A laser scanner looks out over the front left corner of a driverless vehicle. This part holds it beside a steel stand.

Datum: the stand's front face, on its centre line, at the height of the scanner's foot; x right, y forward, z up.
- The stand is 55 mm wide, with two M5 threads at x ±12, z -16.
- Scanner: 50 mm square, 0.15 kg, its axis at x -33, y 38, turned by 45°.
- It takes four M3 screws from below, on a 38 mm square that turns with it.
- A circuit board's plugs reach up to z -26, from y 33 outward.
- The laser's plane must stay level within 0.5° if a hand leans on the scanner with 50 N.
- Bolted on from the front, the scanner already fitted.
- 150 a year, indoors.

One bend is enough: a leg on the stand and a shelf under the scanner, in 3 mm 5052.

The hand's 50 N at 38 mm decide the thickness. Over the 88 mm width the shelf's slope is 50 × 38² / (2 × 70,000 × 198) = 0.0026 rad, or 0.15°. The 16 mm of leg above the screws add 50 × 38 × 16 / (70,000 × 198), or 0.13°. That leaves 0.2° for twist, since the scanner stands to one side of the screws. In 2 mm sheet the first two alone would make 0.9°. The scanner's own 1.5 N don't matter.

The shelf is 66 mm wide about the scanner's axis and goes on to the right until it is 10 mm past the second stand screw; that makes the 88 mm. It ends 33 mm beyond the axis, with its outer corners rounded to 28 mm.

The leg hangs down 26 mm, which leaves 10 mm under the M5 screws' centres. It stays against the stand, so it is clear of the board.

The model, in build123d:

```python
"""Front scanner bracket."""

from build123d import *

CLEAR = {3: 3.4, 4: 4.5, 5: 5.5, 6: 6.6, 8: 9}  # clearance holes, ISO 273 medium
SIDES = (-1, 1)  # left, right
SCANNERS = [(-203, 291), (185, -273)]
SCANNER_H, FINGER_GAP = 70, 25  # a scanner is sunk through the cover, which leaves room for a finger under the lowered deck
DECK_T = 10
DECK_TOP = 270
POST_X = 170
POST_FRONT = 215
POST_REAR = -195
SCANNER_Z = DECK_TOP - DECK_T - FINGER_GAP - SCANNER_H
STAND_L = 76
STAND_BOLT_X, STAND_BOLT_Z = 12, 149
BRACKET_T = 3
BRACKET_W = 66
BRACKET_DROP = 26
SCANNER_SCREWS = 38


def corners(w, h):
    return [(sx * w / 2, sy * h / 2) for sx in SIDES for sy in SIDES]


def bent_section(plane, points, t):
    """Sheet of thickness t along a centre line, with inside radii of t."""
    with BuildSketch(plane) as section:
        with BuildLine():
            FilletPolyline(*points, radius=1.5 * t)
        trace(line_width=t)
    return section.sketch.clean()


def holes(plane, points, d):
    with BuildSketch(plane) as pattern:
        with Locations(*points):
            Circle(d / 2)
    return pattern.sketch


def plan(place, points):
    """Where points of a placed piece lie in the plan."""
    return [tuple((place * Pos(*p)).position)[:2] for p in points]


BRACKETS = [Location((-POST_X, POST_FRONT + STAND_L / 2, SCANNER_Z)), Location((POST_X, POST_REAR - STAND_L / 2, SCANNER_Z), (0, 0, 180))]
SCANNER_PLACES = [Location((x, y, SCANNER_Z), (0, 0, turn)) for (x, y), turn in zip(SCANNERS, (45, 225))]
which = 0

t = BRACKET_T
x, y, _ = (BRACKETS[which].inverse() * SCANNER_PLACES[which]).position
left, right = x - BRACKET_W / 2, max(x + BRACKET_W / 2, STAND_BOLT_X + 10)
with BuildPart() as bracket:
    extrude(bent_section(Plane.YZ.offset(left), [(t / 2, -BRACKET_DROP), (t / 2, -t / 2), (y + BRACKET_W / 2, -t / 2)], t), right - left, dir=(1, 0, 0))
    fillet(bracket.edges().filter_by(Axis.Z).group_by(Axis.Y)[-1], BRACKET_W / 2 - 5)
    extrude(holes(Plane.XY, plan(Location((x, y), 45), corners(SCANNER_SCREWS, SCANNER_SCREWS)), CLEAR[3]), -t, mode=Mode.SUBTRACT)
    extrude(holes(Plane.XZ, [(s * STAND_BOLT_X, STAND_BOLT_Z - SCANNER_Z) for s in SIDES], CLEAR[5]), -t, mode=Mode.SUBTRACT)

result = bracket.part
```
